Job: lag the top of a tank cover at up to 200 °C, under a painted deck that people touch. The cover is 190 mm in x and, over its folded front and rear walls, 214 mm in y; the datum is on its left edge, 1 mm behind its front face.

Three things stand up through it:
- a filling neck, x 16 to 176, y 17 to 99;
- a feed pipe of 32 mm diameter at (63, 178);
- a level probe at (32, 173), in a grommet of 17 mm diameter.

The deck slopes down in x and is still 17 mm above the cover at x = 190. When the filling lid opens, its rear edge swings down between y = 117 and 128. Its lowest line is 16 mm above the cover at x = 95 and 1.4 mm at x = 190. The lid's hinge pin, 4 mm in diameter, runs down the slope at y = 117; its underside is 8.8 mm above the cover at x = 190. The lagging drops on from above after neck and pipe are welded in. 100 a year.

The deck leaves 17 mm at its low end, so 12 mm of aramid felt fits with air above it everywhere but at the lid's hinge. It bears 250 °C and is stuck down with silicone adhesive.

The panel is 190 × 212 mm: it covers the full width in x, and stops 1 mm short of the front and rear faces, where the cover's bends round off. The neck's window has 0.5 mm of room all round, close enough to leave no hot gap. Pipe and probe share one window, 61 × 38 mm, because separate holes would leave a weak web between them.

The lid's rear edge would strike 12 mm felt from about x = 122 on, and the hinge pin would press into it from about x = 169 on. A slot 20 mm wide, from y = 111 to 131, starts at x = 95 and runs out at the low edge. A strip 11.5 mm wide remains between slot and neck, enough to handle.

All openings go right through, so one steel-rule die cuts the panel in a stroke.

The part in CadQuery (millimetres):

```python
"""Cover insulation. All round the collar; at the low end it leaves room for the lid's tail and hinge pin.
The origin is the whole machine's: the brief's datum lies at x = 240, y = 69, and the cover's top at z = 443.4."""

import math
import cadquery as cq

LID = dict(hinge=186, drop=8)  # drop: of the pin under the deck's top
SOCKET = dict(at=(303, 247))
FEED_TUBE = dict(skew=9.6)
TANK = dict(x=(245, 425), y=(75, 275), z=(222, 440))  # 5 litres
INSULATION = 12


def polar(r, angle, z=0):
    return cq.Vector(r * math.cos(math.radians(angle)), r * math.sin(math.radians(angle)), z)


def block(xs, ys, zs):
    size = [abs(b - a) for a, b in (xs, ys, zs)]
    return cq.Workplane("XY", origin=(min(xs), min(ys), min(zs))).box(*size, centered=False)


SENSOR_AT = (cq.Vector(*SOCKET["at"], 0) + polar(-31, FEED_TUBE["skew"])).toTuple()[:2]
LID_TAIL = LID["hinge"] + LID["drop"]
GASKET = 3
TANK_COVER = dict(thick=1, x=(TANK["x"][0] - 5, TANK["x"][1] + 5), walls=(TANK["y"][0] - 6, TANK["y"][1] + 6), top=TANK["z"][1] + 0.8 * GASKET)
COLLAR = dict(x=(256, 416), y=(86, 168))  # the tank's metal neck
CHUTE = dict(at=SOCKET["at"], d=32)


def felt_panel(xs, ys, zs, *openings):
    """A panel of insulation; openings are boxes like the panel's own."""
    panel = block(xs, ys, zs)
    for opening in openings:
        panel = panel.cut(block(*opening))
    return panel


def about(centre, size):
    return centre - size / 2, centre + size / 2


zs = (TANK_COVER["top"] + TANK_COVER["thick"], TANK_COVER["top"] + TANK_COVER["thick"] + INSULATION)

result = felt_panel(
    TANK_COVER["x"], TANK_COVER["walls"], zs,
    ((SENSOR_AT[0] - 11, CHUTE["at"][0] + CHUTE["d"] / 2 + 3), about(CHUTE["at"][1], CHUTE["d"] + 6), zs),
    (*[(a - 0.5, b + 0.5) for a, b in (COLLAR["x"], COLLAR["y"])], zs),
    ((sum(TANK["x"]) / 2, TANK_COVER["x"][1]), (LID["hinge"] - 6, LID_TAIL + 6), zs),
)
```
